In a crawler's track frame, two upright plates stand 150 mm apart, and between them a two-roller bogie rocks on a cross pivot. This part joins the plates above the bogie and stops it at 5 degrees either way. Measured from the pivot, the bogie's two 8 mm side plates then touch at 54 mm up and 45 mm fore or aft, their outer faces 3.5 mm inside the frame plates. With one track's whole 4 kN on one roller, 100 mm from the pivot, each side plate pushes up with 4.4 kN. The underside of a carrier roller is 65 mm above the pivot, sprocket teeth pass 342 mm behind it, and a spanner must reach a screw head 155 mm ahead. Mud gets everywhere. Yearly need: 600.

A flat laser-cut plate does both jobs: 150 mm wide to fill the gap, welded along both edges, with its underside 54 mm above the pivot. At 4 mm thick it leaves about 7 mm under the carrier roller.

It runs from 320 mm behind the pivot to 105 mm ahead. The long rear part ties the frame plates' upper edges together and still clears the sprocket by about 20 mm; the front end stops 50 mm short of the screw head, for the spanner.

The bogie hits close to the welds, but a load near a clamped edge still bends it by about P/π per mm: 4.4 kN on 4 mm gives some 525 MPa. S355 will therefore take a shallow dent from the full hit, and the bogie then swings slightly further. A 6 mm plate would avoid that for 1 kg more each; I accept the dent.

The model, in FreeCAD:

```python
"""Track cap. y runs forward, with the bogie's pivot at y = 565; z = 0 is the plate's middle, 56 mm above the pivot."""

import FreeCAD as App
import Part
from FreeCAD import Vector

FORK_IN = 75
CAP_YS = (245, 670)
CAP_T = 4


def make_track_cap():
    y0, y1 = CAP_YS
    return Part.makeBox(2 * FORK_IN, y1 - y0, CAP_T, Vector(-FORK_IN, y0, -CAP_T / 2))


result = make_track_cap()
Part.show(result)
```
